Inside a flat 220 V oven heater, a wound card lies between two cover sheets of 380 × 100 mm. Your piece fills the space round the card and keeps its live wire away from the heater's edge and from the earthed studs that pass through.

Datum at the centre, x lengthwise. The card is 0.5 mm thick with 0.25 mm wire on both faces. It reaches x 184.7 and y ±44.7, and has a slot 17.6 mm wide along the middle, open toward −x and ending at x 151.3. Two connection tags lie across the other end at x −183 to −179, from y ±4.1 to ±44. Studs stand at y 0, x −168, −142.5, −47.5, 47.5 and 142.5, with 9 mm flanges that reach into your layer. Wire temperature is up to 475 °C. 3,200 a year.

The frame has to be as thick as the wound card, or the clamped heater would press on the wire alone: 0.5 + 2 × 0.25 = 1 mm. Mica stands the 475 °C and insulates.

Outside it matches the covers at 380 × 100 mm. A border 5 mm wide runs all round and leaves the card 0.3 mm of play.

The studs are the harder part, as they stand in the middle of the live area. I run a tongue 17 mm wide up the card's slot, to x 151, and put all five stud holes in it. They are 10 mm, to clear the flanges, and leave 3.5 mm of mica on each side.

At its root the tongue narrows to a neck 7 mm wide, which passes between the two tags with 0.6 mm to spare. So border and tongue stay one piece, cut by one rule die. Inner corners have a 1.5 mm radius.

The part in CadQuery (millimetres):

```python
"""Long mica frame."""

import cadquery as cq

STUD_FLANGE_D = 9
PAD_W = 100
LONG_PAD = 380
PAD_STUDS = 4
PAD_HOLE = STUD_FLANGE_D + 1
MICA_T = 0.5
MICA_RIM = 5
MICA_TONGUE = 17
MICA_NECK = 7
MICA_R = 3
WIRE_D = 0.25
MICA_FRAME_T = MICA_T + 2 * WIRE_D
CAP_STUD_IN = 22


def plate_studs(length):
    return [((k + 0.5) * length / PAD_STUDS - length / 2, 0) for k in range(PAD_STUDS)]


def mica(length, t):
    return (
        cq.Workplane("XY")
        .box(length, PAD_W, t, centered=(True, True, False))
        .edges("|Z")
        .fillet(MICA_R)
        .faces(">Z")
        .workplane(origin=(0, 0, 0))
        .pushPoints([*plate_studs(length), (CAP_STUD_IN - length / 2, 0)])
        .hole(PAD_HOLE)
    )


length = LONG_PAD

near, far, side = MICA_RIM - length / 2, length / 2 - MICA_RIM, PAD_W / 2 - MICA_RIM
root, tip = CAP_STUD_IN - (length + MICA_TONGUE) / 2, plate_studs(length)[-1][0] + MICA_TONGUE / 2
half = [(far, side), (near, side), (near, MICA_NECK / 2), (root, MICA_NECK / 2), (root, MICA_TONGUE / 2), (tip, MICA_TONGUE / 2)]
window = (
    cq.Workplane("XY")
    .polyline(half + [(x, -y) for x, y in reversed(half)])
    .close()
    .extrude(MICA_FRAME_T)
    .edges("|Z")
    .fillet(MICA_R / 2)
)

result = mica(length, MICA_FRAME_T).cut(window)
```
